- This part turns one motor's rotation into the motion of two leg carriers, half a turn apart.
- Datum: its axis and middle plane (z = 0). It turns on a fixed 3 mm steel axle, at 65 rpm, both ways.
- A 10-tooth pinion of module 0.5, profile shift +0.4, drives it from a centre 20.5 mm away. The ratio is 7.2:1.
- On each side a slide with a slot 16.2 mm wide lies at z = 1.6 to 3.9 and must move 5 mm each way.
- Outside it, a yoke with a slot 9.1 mm wide lies at z = 4 to 7.2 and must move 2 mm each way, square to the slide.
- The case walls are at z = 7.3 and -7.3.
- Loads: 41 N from a yoke, and 0.28 N m at most at the gear. Greased.
- 100,000 a year.

Five working surfaces must keep their phase, so I mould gear and eccentrics as one piece. Acetal runs well on greased plastic and steel.

The 72-tooth gear is 3 mm wide in the middle. At 0.28 N m its teeth carry 280 / 18 = 15.6 N.

Each side has a 16 mm eccentric set off by 5 mm, then a 9 mm one set off by 2 mm. The small one lies within the outline of the large one, so the slide passes over it in assembly, and each side steps down toward its end. A two-plate mould therefore opens at the gear.

A solid 16 mm eccentric would sink as it cools. Five drafted holes on each side, 1.8 to 4 mm across, keep its walls more even, and a 2.4 mm hole does the same for the small one. The tightest place is beside the axle, where the small eccentric has just over 0.9 mm of wall.

The bore is 3.08 mm, because play here reaches the feet.

The model, in CadQuery:

```python
"""Walk crank. Each side has a large eccentric for the stride and a small one for the lift; the sides are half a turn apart."""

import math
import cadquery as cq

DRAFT = 1
LEAST_DRAFT = 0.6
PIN_PLAY = 0.08  # on a diameter, where a greased bore of the leg linkage runs on a steel pin
MODULE, SHIFT, BACKLASH = 0.5, 0.4, 0.1
STRIDE, LIFT = 5, 2  # half axes of the ellipse on which each carrier moves
CRANK_TEETH = 72
CRANK_W = 1.5
CRANK_AXLE = 3
STRIDE_CAM, LIFT_CAM = 16, 9
CAM_CORES = [(4, 9.4, 0), (3.4, 7, 4.2), (1.8, 3.6, 5.7)]  # diameter and place of the holes that keep the eccentrics' walls even
SLIDE_Z, YOKE_Z, CASE_IN = (1.6, 3.9), (4, 7.2), 7.3


def polar(r, angle):
    return r * math.cos(math.radians(angle)), r * math.sin(math.radians(angle))


def hole(d, z0, z1, at=((0, 0),), draft=DRAFT):
    """The cores of holes that open at z0 and narrow down to z1 by their draft."""
    depth = z0 - z1
    core = cq.Solid.makeCone(
        d / 2, d / 2 - depth * math.tan(math.radians(draft)), depth, cq.Vector(0, 0, z0), cq.Vector(0, 0, -1)
    )
    return cq.Workplane("XY").pushPoints(list(at)).eachpoint(lambda place: core.moved(place))


def bore(d, z0, z1):
    """A drafted hole that opens at z0 and narrows to d at z1."""
    return hole(d + 2 * (z0 - z1) * math.tan(math.radians(LEAST_DRAFT)), z0, z1, draft=LEAST_DRAFT)


def teeth(count, shift, tip=1, root=1.25, thin=BACKLASH / 2, module=MODULE):
    """The outline of involute teeth, with tooth 0 on the x axis."""
    pitch, pressure = module * count / 2, math.radians(20)
    base, low, high = pitch * math.cos(pressure), pitch + module * (shift - root), pitch + module * (shift + tip)
    middle_r = (low + high) / 2

    def involute(a):
        return math.tan(a) - a

    def half(r):
        thickness = module * (math.pi / 2 + 2 * shift * math.tan(pressure)) - thin
        return math.degrees(thickness / (2 * pitch) + involute(pressure) - involute(math.acos(min(base / r, 1))))

    outline = cq.Workplane("XY")
    for k in range(count):
        middle = 360 * k / count
        start = polar(low, middle - half(low))
        outline = outline.lineTo(*start) if k else outline.moveTo(*start)
        outline = (
            outline.threePointArc(polar(middle_r, middle - half(middle_r)), polar(high, middle - half(high)))
            .lineTo(*polar(high, middle + half(high)))
            .threePointArc(polar(middle_r, middle + half(middle_r)), polar(low, middle + half(low)))
        )
    return outline.close()


def other_side(piece):
    return piece.rotate((0, 0, 0), (0, 1, 0), 180)


crank = teeth(CRANK_TEETH, -SHIFT).extrude(CRANK_W, both=True)

stride_cam = (
    cq.Workplane("XY", origin=(STRIDE, 0, CRANK_W))
    .circle(STRIDE_CAM / 2)
    .extrude(SLIDE_Z[1] - CRANK_W)
)
lift_cam = (
    cq.Workplane("XY", origin=(LIFT, 0, SLIDE_Z[1]))
    .circle(LIFT_CAM / 2)
    .extrude(YOKE_Z[1] - SLIDE_Z[1])
    .faces(">Z")
    .edges()
    .chamfer(0.3)
)
for cam in (stride_cam, lift_cam):
    crank = crank.union(cam).union(other_side(cam))

holes = [hole(d, SLIDE_Z[1], -0.2, {(x, y), (x, -y)}) for d, x, y in CAM_CORES]
holes.append(bore(CRANK_AXLE + PIN_PLAY, CASE_IN, SLIDE_Z[1]))
holes.append(hole(2.4, YOKE_Z[1], 0, [(LIFT + 2, 0)]))
for cores in holes:
    crank = crank.cut(cores).cut(other_side(cores))

axle = cq.Workplane("XY").circle((CRANK_AXLE + PIN_PLAY) / 2).extrude(SLIDE_Z[1], both=True)
result = crank.cut(axle)
```
